- Connects a short chain to the eyelet under a gold-look keyring, and should pass for one more link of that chain.
- Chain: round welded links, 1.4 mm wire, 4.3 mm inside.
- Eyelet: 4.3 mm hole; its rim is 1.6 mm wide and 2.2 mm deep. A ring of 0.8 mm wire shares the hole.
- Chain and eyelet are closed and plated before this link goes on, so no heat.
- Swings and turns freely, in any position.
- Must not open under a 50 N tug along the chain.
- Pockets, rain and sweat.
- Needed: 20,000 a year.

With chain and eyelet already closed, this link has to open, and without heat it can't be welded shut. So it is a wire ring with butted ends, twisted open sideways and back. To match the chain it is 1.4 mm wire, 4.3 mm inside.

An open ring is much weaker than a welded one. The link can turn, so the worst case has the joint at one side and the whole pull on the other: 50 × 2.85 / 0.269 + 50 / 1.54 = 560 MPa, about 680 MPa with the curvature factor. Soft wire would open. Half-hard 304 stainless yields above 750 MPa and holds, by a narrow margin.

The wire is bent round a pin, cut, tumbled bright and gold plated. With the chain hanging straight, the eyelet's rim and the next link's wire together take 1.6 + 1.4 = 3.0 mm of the opening, which leaves 1.3 mm to swing. With the chain swung to the front or back, the rim's depth lies along the link: 2.2 + 1.4 = 3.6 mm, which still leaves 0.7 mm.

The part in FreeCAD (millimetres):

```python
"""End link. Joins the chain to the eyelet."""

import FreeCAD as App
import Part
from FreeCAD import Vector

LINK_ID, LINK_WIRE = 4.3, 1.4
LINK_R = (LINK_ID + LINK_WIRE) / 2
WIRE_ARC = 359  # the ends are butted
radius = LINK_R
wire = LINK_WIRE
arc = WIRE_ARC

section = Part.Circle(Vector(radius, 0, 0), Vector(0, -1, 0), wire / 2).toShape()
ring = Part.Face(Part.Wire(section)).revolve(Vector(0, 0, 0), Vector(0, 0, 1), arc)

result = ring
Part.show(result)
```
